Inside a kiosk robot, a drawer with a printer and a card reader slides 210 mm out to the rear. Design the shelf that carries its two slides. It becomes part of a welded frame. Origin on the robot's centre line, x to the rear, y to the right.

- Four 16 mm legs pass through, leaning 8.8 degrees inward; at shelf height their axes are at x ±66.8, y ±115.8.
- Each slide is 35 mm wide, on y = ±57, from x = -131 to 169, with M4 screws at x = -92 and 132.
- The drawer's leads hang down at x = -60, y = 0 and travel with it.
- A cable bundle 30 mm thick rises at x = 0, y = 120.
- The skirt leaves 160 mm in front, 185 behind and 190 to each side.

The drawer weighs about 2 kg loaded. 100 a year.

The load is small, so a flat 3 mm sheet of S235 does, laser-cut and welded to the legs. At 3 mm it also holds four full turns of an M4 thread, so the slides screw straight into it without nuts.

The plate runs from x = -120 to 150 and to y = ±131, with 50 mm corners that keep it inside the skirt. The leg holes are 17 mm: a 16 mm rod leaning 8.8 degrees through 3 mm of sheet needs 16.7 mm. They leave nearly 7 mm to the edge.

A 44 mm slot from x = -80 out through the rear edge lets the leads follow the drawer over its full travel. A second slot of the same width, open to the right from y = 98, takes the cable bundle. Because both are open, cables are laid in from the side, plugs and all. The slots' mouths are rounded so that they don't chafe.

The model, in FreeCAD:

```python
"""Reader shelf."""

import math
import FreeCAD as App
import Part
from FreeCAD import Vector

SIDES = (-1, 1)  # left, right
SHELL_WALL = 4
WAIST_Z = 808
DECK_Z = 191
DECK_T = 4
DECK_TOP = DECK_Z + DECK_T
FRAME_ANGLES = (60, 120, 240, 300)
SLOT_Y = 57
PLATE5_T = 5
LEG_D = 16
LEG_FOOT_R = 205
LEG_TOP_R = 112
LEG_Z = DECK_TOP + PLATE5_T
WAIST_PLATE_Z = WAIST_Z - SHELL_WALL - PLATE5_T
LEG_LEAN = math.degrees(math.atan2(LEG_FOOT_R - LEG_TOP_R, WAIST_PLATE_Z - LEG_Z))
READER_SHELF_Z, READER_SHELF_T, READER_SHELF, READER_SHELF_X, READER_NOTCH = 658, 3, (270, 262, 50), 15, (-80, 44, 15)
RISER_Y = 120
SLIDE_END = 169
FIXED_RAIL_HOLES = (37, 261)  # from the slide's end


def sin(angle):
    return math.sin(math.radians(angle))


def cos(angle):
    return math.cos(math.radians(angle))


def tan(angle):
    return math.tan(math.radians(angle))


def polar(radius, angles):
    return [(radius * cos(a), radius * sin(a)) for a in angles]


def leg_radius(z):
    return LEG_FOOT_R - (z - LEG_Z) * tan(LEG_LEAN)


def upright_edges(shape):
    return [e for e in shape.Edges if e.BoundBox.ZLength > READER_SHELF_T / 2]


def rounded_plate(length, width, corner):
    """A plate from x = 0, centred on y, with rounded corners."""
    plate = Part.makeBox(length, width, READER_SHELF_T, Vector(0, -width / 2, 0))
    return plate.makeFillet(corner, upright_edges(plate))


def holes(shape, points, d):
    """Plain holes, or tapped ones at their major diameter; through."""
    return shape.cut([Part.makeCylinder(d / 2, READER_SHELF_T + 2, Vector(x, y, -1)) for x, y in points])


SLIDE_SCREWS = [(SLIDE_END - x, side * SLOT_Y) for side in SIDES for x in FIXED_RAIL_HOLES]

start, width, corner = READER_NOTCH
shelf = rounded_plate(*READER_SHELF).translated(Vector(READER_SHELF_X - READER_SHELF[0] / 2, 0, 0))

# the drawer's leads run along the first notch; the harness rises through the second
notch = rounded_plate(READER_SHELF[0], width, corner)
lead_notch = notch.translated(Vector(start, 0, 0))
riser_notch = notch.rotated(Vector(0, 0, 0), Vector(0, 0, 1), 90).translated(Vector(0, RISER_Y - width / 2, 0))
shelf = shelf.cut([lead_notch, riser_notch])

mouths = []
for e in upright_edges(shelf):
    c = e.CenterOfMass
    if abs(min(abs(c.x), abs(c.y)) - width / 2) < 0.01 and max(c.x, c.y) > RISER_Y:
        mouths.append(e)
shelf = shelf.makeFillet(4, mouths)

shelf = holes(shelf, polar(leg_radius(READER_SHELF_Z + READER_SHELF_T / 2), FRAME_ANGLES), LEG_D + 1)
shelf = holes(shelf, SLIDE_SCREWS, 4)

result = shelf.removeSplitter()
Part.show(result)
```
